The lower stage of a hand-worked scissor lift stands on two sliding feet. Design the arm that ends in such a foot.

Take distances from the upper pivot. Nylon bushes are clamped to the arm's outer face at 0 and 52.5 mm, each by a 3.5 mm screw that enters 9.2 mm. At 105 mm a wooden crossbar, 10 mm thick, butts against the inner face. It has a 2.5 mm pilot in its end, 21 mm deep, for a 30 mm screw, and its axis must stay 16 mm above the plywood base.

The arm slides and rocks on that base while it turns from 20 to 56° from level. Between the crossbar's end and the next arm there is 10.5 mm. The crossbar pushes each arm with up to 31 N, level.

Two per lift, 10,000 a year, dry indoor use.

To keep the crossbar at one height while the arm rocks, the foot must be an arc about the crossbar's axis. Its radius is 16 mm. The arc runs from the heel round to the arm's tip, so it covers every contact point between 20 and 56°.

Only the underside needs that radius. Above the tip line the end steps back to 11 mm, the half-width of the arm, and a hollow of 11.5 mm radius leads into the shank.

Plywood of 10 mm fits the 10.5 mm layer and takes the 9.2 mm of screw without breaking through. The laser cuts the outline. All three holes are too small for it and are drilled: 2.5 mm pilots at both bushes, and 3.8 mm at the foot, where the screw passes into the crossbar.

At 56° the push bends the arm at its middle pivot with 31 x 44 = 1,360 N mm. On a 22 mm width that is 1.7 MPa.

The part in CadQuery (millimetres):

```python
"""Foot arm. From the knee at the origin to the foot, whose wide quarter slides on the base."""

import math
import cadquery as cq

PLY = 10
PILOT_D = 2.5  # drilled, as the laser cuts no hole under 0.7 of the board's thickness
CLEAR_D = 3.8  # drilled likewise
NICK_R = 0.5  # the nick in an edge at which a board parts from its sheet
ARM_L = 105
ARM_R = 11
FOOT_R = 16
RELIEF_R, RELIEF_ANGLE = 11.5, 141


def polar(length, angle):
    return cq.Vector(length * math.cos(math.radians(angle)), length * math.sin(math.radians(angle)))


foot = cq.Vector(ARM_L, 0)
relief = foot + polar(ARM_R + RELIEF_R, RELIEF_ANGLE)
instep = foot + polar(ARM_R, RELIEF_ANGLE)
shin = cq.Vector(relief.x - math.sqrt(RELIEF_R**2 - (relief.y - ARM_R) ** 2), ARM_R)
heel = cq.Vector(ARM_L - math.sqrt(FOOT_R**2 - ARM_R**2), -ARM_R)

arm = (
    cq.Workplane("XY")
    .moveTo(0, ARM_R)
    .threePointArc((-ARM_R, 0), (0, -ARM_R))
    .lineTo(heel.x, heel.y)
    .threePointArc((ARM_L, -FOOT_R), (ARM_L + FOOT_R, 0))
    .lineTo(ARM_L + ARM_R, 0)
    .threePointArc((ARM_L, ARM_R), (instep.x, instep.y))
    .threePointArc((relief.x, relief.y - RELIEF_R), (shin.x, shin.y))
    .close()
    .extrude(PLY)
    .faces(">Z")
    .workplane(origin=(0, 0, 0))
    .pushPoints([(0, 0), (ARM_L / 2, 0)])
    .hole(PILOT_D)
    .pushPoints([(ARM_L, 0)])
    .hole(CLEAR_D)
    .pushPoints([(-ARM_R, 0)])
    .hole(2 * NICK_R)
)

result = arm
```
